The bell is the turning shell of a small gimbal motor, and it drives the next link of a camera mount. From the motor's mounting face: a bonded magnet ring, 20.36 mm outside and 7 mm long, ends at 10.5 mm; a ground 4 mm shaft must be held without slip and ends at 13.5 mm, where the link's face lies. The shaft is hollow, and up to four 0.9 mm cables come out of it there and bend into the link. The link has a 6 mm centring hole and three M2 screws, 120° apart on a radius of 5.8 mm, which enter the bell by up to 3 mm. The fixed base has a flange 22 mm across and 2 mm high. Inside the bell, its bearing tube and the stator reach 10 mm, and a shim on the upper bearing meets the bell at 10.5 mm. The flange's rim has tracks outside a radius of 8.7 mm with floors at 0.7 mm, 98° and 199° long, which must limit the swing to 84° and 185°. They are set out for a stop that stands midway between two of the link's screws. Peak torque is 0.04 N m. With three in each craft, 300 are made a year.

Magnet ring and shaft must run true to each other, so their bores are turned in one chucking. I use 7075-T6 because the wall is thin and the link hangs on three short M2 threads.

The shell is 22 mm outside, flush with the base, and bored to 20.4 mm, which leaves a 0.8 mm wall and a thin glue gap. The end is 3 mm thick for the threads. The shaft's bore is reamed to 3.98 mm for a press fit. A pilot 5.94 mm across and 0.8 mm high centres the link. The bore runs on through it for the cables, and its mouth is rounded to 0.3 mm, because a sharp edge can chafe them as they twist. The rounding starts 0.5 mm beyond the shaft's end, so it takes nothing from the press fit.

Both tracks are 14° longer than their swing, so one 14° tooth on the rim serves as the stop in either. The rest of the rim is milled back to 2.5 mm, 0.5 mm above the base. The tooth reaches down to 1 mm, 0.3 mm off the track's floor. At peak torque it takes 0.04 / 0.0106 = 3.8 N.

The model, in CadQuery:

```python
"""Drive bell."""

import math
import cadquery as cq

DRIVE_D = 22
DRIVE_L = 13.5
BELL_Z, BELL_FLOOR, BELL_BORE, PILOT_D, PILOT_H = 2.5, 10.5, 20.4, 6, 0.8
TOOTH_Z = 1
TOOTH_ANGLE = 14
TRACK_R = 8.7
BELL_PROFILE = [(DRIVE_D / 2, TOOTH_Z), (DRIVE_D / 2, DRIVE_L - 0.5), (DRIVE_D / 2 - 0.5, DRIVE_L), (PILOT_D / 2 - 0.03, DRIVE_L),
                (PILOT_D / 2 - 0.03, DRIVE_L + PILOT_H - 0.3), (PILOT_D / 2 - 0.33, DRIVE_L + PILOT_H)]
OUTPUT_HOLES = [(5.8 * math.cos(math.radians(a)), 5.8 * math.sin(math.radians(a))) for a in (60, 180, 300)]
SHAFT_D = 4
SHAFT_PRESS = 0.02
MOUTH_R = 0.3  # of the bore, where the cables bend into the link


def track(start, end):
    """What a cutter takes from a motor's rim between two angles."""
    inner, outer = [
        [(r * math.cos(math.radians(a)), r * math.sin(math.radians(a))) for a in (start, (start + end) / 2, end)]
        for r in (TRACK_R, DRIVE_D)
    ]
    return (
        cq.Workplane("XY")
        .moveTo(*inner[0])
        .threePointArc(inner[1], inner[2])
        .lineTo(*outer[2])
        .threePointArc(outer[1], outer[0])
        .close()
        .extrude(BELL_Z)
    )


BELL_TRACK = (TOOTH_ANGLE / 2, 360 - TOOTH_ANGLE / 2)

bell = (
    cq.Workplane("XZ")
    .polyline([(0, TOOTH_Z), *BELL_PROFILE, (0, DRIVE_L + PILOT_H)])
    .close()
    .revolve(360, (0, 0), (0, 1))
)
bell = bell.cut(cq.Workplane("XY").workplane(offset=TOOTH_Z).circle(BELL_BORE / 2).extrude(BELL_FLOOR - TOOTH_Z))
bell = bell.cut(track(*BELL_TRACK))  # leaves the stop tooth

floor = cq.Workplane("XY").workplane(offset=BELL_FLOOR)
bell = bell.cut(floor.circle((SHAFT_D - SHAFT_PRESS) / 2).extrude(DRIVE_L + PILOT_H - BELL_FLOOR))
bell = bell.faces(">Z").edges(cq.selectors.RadiusNthSelector(0)).fillet(MOUTH_R)  # spares the cables
bell = bell.cut(floor.pushPoints(OUTPUT_HOLES).circle(1).extrude(DRIVE_L - BELL_FLOOR))

result = bell
```
